A robot's wrist swings ±130 degrees between two cheeks; a reducer carries it on the left, and this fixed piece carries its bearing on the right and lets cables through on the axis. Depth is measured inward from the cheek's outer face. The cheek has a 57 mm bore, 11 mm deep, and six M4 threads on a 68 mm circle. In the wrist sit a lip seal for a 45 mm track, at depth 13 to 17, and a ball bearing 40 × 52 × 7 at 19 to 26, both fitted through that bore. The reducer already fixes the wrist sideways. A plug of 16 × 28 mm, its corners rounded to 7 mm, must pass through the middle. The bearing takes up to about 1000 N, and the joint must meet IP65. 600 a year.

Everything here is round and on one axis, so it is turned from C45 in steps that shrink inward: a 57 mm pilot, a 45 mm seal track and a 39.98 mm journal. Steel gives the lip seal a harder track than aluminium would.

The bore is 34 mm, which passes the 28 mm plug with about 3 mm to spare on each side and leaves a 3 mm wall under the bearing. That is ample: the stress is highest where the seal track leaves the pilot, and 1000 N acting 11.5 mm from there gives 11,500 / 6030 mm³ = 1.9 MPa. A 4 mm chamfer at the outer mouth eases the cables round the edge.

The journal is 0.02 mm under the bearing's bore, and its shoulder stands 0.5 mm off, so the bearing can slide. The reducer alone then fixes the wrist, and the two don't fight.

The 78 mm flange is 4 mm thick and takes six M4 screws. A groove in the pilot holds an O-ring against water.

The model, in build123d:

```python
"""The fixed stub on J5, the axis about which the wrist swings. z = 0 is the cheek's outer face and z points outward, so depths are negative."""

import math
from typing import NamedTuple
from build123d import *

UP = (0, 0, 1)


def polar(radius, angle, centre=(0, 0)):
    return centre[0] + radius * math.cos(math.radians(angle)), centre[1] + radius * math.sin(math.radians(angle))


def bolt_circle(d, count, start=None):
    """Evenly spaced spots; unless told, the first lies half a step round."""
    return [polar(d / 2, (180 / count if start is None else start) + 360 * k / count) for k in range(count)]


def corners(w, h, centre=(0, 0)):
    return [(centre[0] + i * w / 2, centre[1] + j * h / 2) for i, j in ((1, -1), (1, 1), (-1, 1), (-1, -1))]


def disc(d, centre=(0, 0)):
    return [(*centre, d / 2)]


def inset(outline, by):
    return [(u, v, r - by) for u, v, r in outline]


LEAD_IN = 0.5
FIT = 0.04
FLOAT = 0.5
NECK_DEPTH = 1.15
NECK_WIDTH = 2
PITCH = {3: 0.5, 4: 0.7, 5: 0.8, 6: 1, 8: 1.25, 10: 1.5, 12: 1.75}
TAP_DRILL = {3: 2.5, 4: 3.3, 5: 4.2, 6: 5, 8: 6.8, 10: 8.5, 12: 10.2}
CLEARANCE = {3: 3.4, 4: 4.5, 5: 5.5, 6: 6.6, 8: 9, 10: 11, 12: 13.5}
PIVOT_HALF = 53
CHEEK_FLOOR = 64
J5_BEARING, J5_BEARING_AT, J5_SEAL = (40, 52, 7), -38, (45, 55, 4)
STUB_PILOT, STUB_FLANGE, STUB_BORE, STUB_BOLTS = 57, 78, 34, bolt_circle(68, 6)  # seal and bearing pass the pilot's hole
SNAP_GROOVE = 1.3
STUB_NECK = -5


def across(way, level=0, u=0, v=0):
    """The plane square to an axis, with (y, z), (x, z) or (x, y) as its own two axes."""
    if way[0]:
        return Plane((level, u, v), (0, 1, 0), (1, 0, 0))
    return Plane((u, level, v), (1, 0, 0), (0, -1, 0)) if way[1] else Plane((u, v, level))


def on(way, level, centre=(0, 0)):
    """The place of a piece whose z looks that way."""
    return Plane(across(way, level, *centre).origin, (0, way[0], 0) if way[0] else (1, 0, 0), way).location


def wrap(outline):
    """The wire round an outline's circles."""
    if len(outline) == 1:
        return Wire.make_circle(outline[0][2], Plane((*outline[0][:2], 0)))
    pairs = list(zip(outline, outline[1:] + outline[:1]))
    normals = [math.degrees(math.atan2(b[1] - a[1], b[0] - a[0]) - math.acos((a[2] - b[2]) / math.dist(a[:2], b[:2]))) for a, b in pairs]
    edges = []
    for (a, b), before, after in zip(pairs, normals[-1:] + normals, normals):
        turn = (after - before) % 360 - 360 * (a[2] < 0)
        if a[2]:
            edges.append(Edge.make_three_point_arc(*(polar(a[2], before + turn * k / 2, a) for k in range(3))))
        edges.append(Edge.make_line(polar(a[2], after, a), polar(b[2], after, b)))
    return Wire(edges)


def profile(points):
    """A closed line through points (u, v); a third figure rounds that corner."""
    bends = []
    for before, at, after in zip(points[-1:] + points, points, points[1:] + points[:1]):
        p = Vector(at[:2])
        a, b = (Vector(before[:2]) - p).normalized(), (Vector(after[:2]) - p).normalized()
        r, half = at[2] if len(at) > 2 else 0, math.radians(a.get_angle(b)) / 2
        bends.append((p + a * (r / math.tan(half)), p + (a + b).normalized() * (r / math.sin(half) - r), p + b * (r / math.tan(half))) if r else (p,))
    edges = []
    for bend, following in zip(bends, bends[1:] + bends[:1]):
        edges += [Edge.make_three_point_arc(*bend)] if len(bend) > 1 else []
        edges.append(Edge.make_line(bend[-1], following[0]))
    return Face(Wire(edges))


def prism(way, start, end, outline, draft=0):
    """An outline carried from one level to another, narrowing by its draft."""
    first = across(way, start) * wrap(outline)
    if draft:
        return Solid.make_loft([first, across(way, end) * wrap(inset(outline, abs(end - start) * math.tan(math.radians(draft))))], ruled=True)
    return Solid.extrude(Face(first), across(way, end).origin - across(way, start).origin)


def round_body(way, points, centre=(0, 0)):
    """Points (radius, level) turned about an axis."""
    return on(tuple(map(abs, way)), 0, centre) * Solid.revolve(Plane.XZ * profile(points), 360, Axis.Z)


def pad(way, start, end, outline, draft=0, mode=Mode.ADD):
    add(prism(way, start, end, outline, draft), mode=mode)


def spin(way, points, centre=(0, 0), mode=Mode.ADD):
    place = on(tuple(map(abs, way)), 0, centre)
    revolve(place * (Plane.XZ * profile(points)), Axis(place.position, way), mode=mode)


class Holes(NamedTuple):
    """Holes that open toward "way" at a level: drilled, tapped, reamed, or sunk with a flat floor."""

    name: str
    way: tuple
    level: float
    spots: list
    d: float
    depth: float
    kind: str = "drill"
    drilled: float = 0  # depth of the drill, where it isn't the usual one
    pitch: float = 0
    tilt: float = 0  # the whole feature is turned about y
    point: float = 140  # of the drill, in degrees

    @property
    def lead(self):
        return self.pitch or PITCH[self.d]

    @property
    def drill(self):
        return {"tap": self.d - self.pitch if self.pitch else TAP_DRILL.get(self.d), "ream": round(self.d) - (0.2 if self.d < 13 else 0.5)}.get(self.kind, self.d)

    @property
    def drill_depth(self):
        return self.drilled or self.depth + (2 * self.lead if self.kind == "tap" else 1 if self.kind == "ream" else 0)

    def solids(self):
        tip = 0 if self.kind == "flat" else self.drill / 2 / math.tan(math.radians(self.point / 2))
        points = [(0, 0), (self.d / 2, 0), (self.d / 2, -self.depth)]
        if self.drill != self.d:
            points += [(self.drill / 2, -deep) for deep in sorted({self.depth, self.drill_depth})]
        hole = round_body(UP, [*points, (0, -self.drill_depth - tip)])
        return [Rot(0, self.tilt, 0) * on(self.way, self.level, spot) * hole for spot in self.spots]

    def threads(self):
        ends = [[list(across(self.way, self.level - sum(self.way) * deep, *spot).origin) for deep in (0, self.depth)] for spot in self.spots]
        return [{"male": False, "d": self.d, "pitch": self.lead, "from": a, "to": b} for a, b in ends] if self.kind == "tap" else []


def clear(name, way, level, spots, size, depth):
    return Holes(name, way, level, spots, CLEARANCE[size], depth)


def machine(cuts):
    """Takes milled faces and holes off the part that is being built."""
    for cut in cuts:
        if getattr(cut, "stage", "") != "finish":
            add(cut.solids(), mode=Mode.SUBTRACT)


def broken(points):
    """A third figure breaks that corner by so much."""
    line = []
    for before, at, after in zip(points[-1:] + points, points, points[1:] + points[:1]):
        line += [tuple(at[k] + (p[k] - at[k]) * at[2] / math.dist(p[:2], at[:2]) for k in (0, 1)) for p in (before, after)] if len(at) > 2 else [at]
    return line


def neck(d, level):
    """The groove for an O-ring round a pilot."""
    spin(UP, corners(2 * NECK_DEPTH, NECK_WIDTH, (d / 2, level)), mode=Mode.SUBTRACT)


STUB_THICK, STUB_END, STUB_JOURNAL = 4, -CHEEK_FLOOR - J5_BEARING_AT, (J5_BEARING[0] - FIT / 2) / 2  # the bearing's inner ring slides on it
STUB_PROFILE = [(STUB_BORE / 2, STUB_END, 1), (STUB_JOURNAL, STUB_END, LEAD_IN), (STUB_JOURNAL, STUB_END + J5_BEARING[2] + FLOAT), (J5_SEAL[0] / 2, STUB_END + J5_BEARING[2] + FLOAT, LEAD_IN),
                (J5_SEAL[0] / 2, PIVOT_HALF - CHEEK_FLOOR), (STUB_PILOT / 2, PIVOT_HALF - CHEEK_FLOOR, 1), (STUB_PILOT / 2, 0), (STUB_FLANGE / 2, 0), (STUB_FLANGE / 2, STUB_THICK, LEAD_IN), (STUB_BORE / 2, STUB_THICK, 4)]
STUB_NECKS = [(STUB_PILOT, STUB_NECK)]
STUB_CUTS = [clear("screws", UP, STUB_THICK, STUB_BOLTS, 4, STUB_THICK + 1)]
points = STUB_PROFILE
cuts = STUB_CUTS
necks = STUB_NECKS
grooves = ()

with BuildPart() as piece:
    spin(UP, broken(points))
    for d, level in necks:
        neck(d, level)
    for d, level in grooves:  # for snap rings in a bore; this part has none
        pad(UP, level - SNAP_GROOVE / 2, level + SNAP_GROOVE / 2, disc(d), mode=Mode.SUBTRACT)
    machine(cuts)

result = piece.part
```
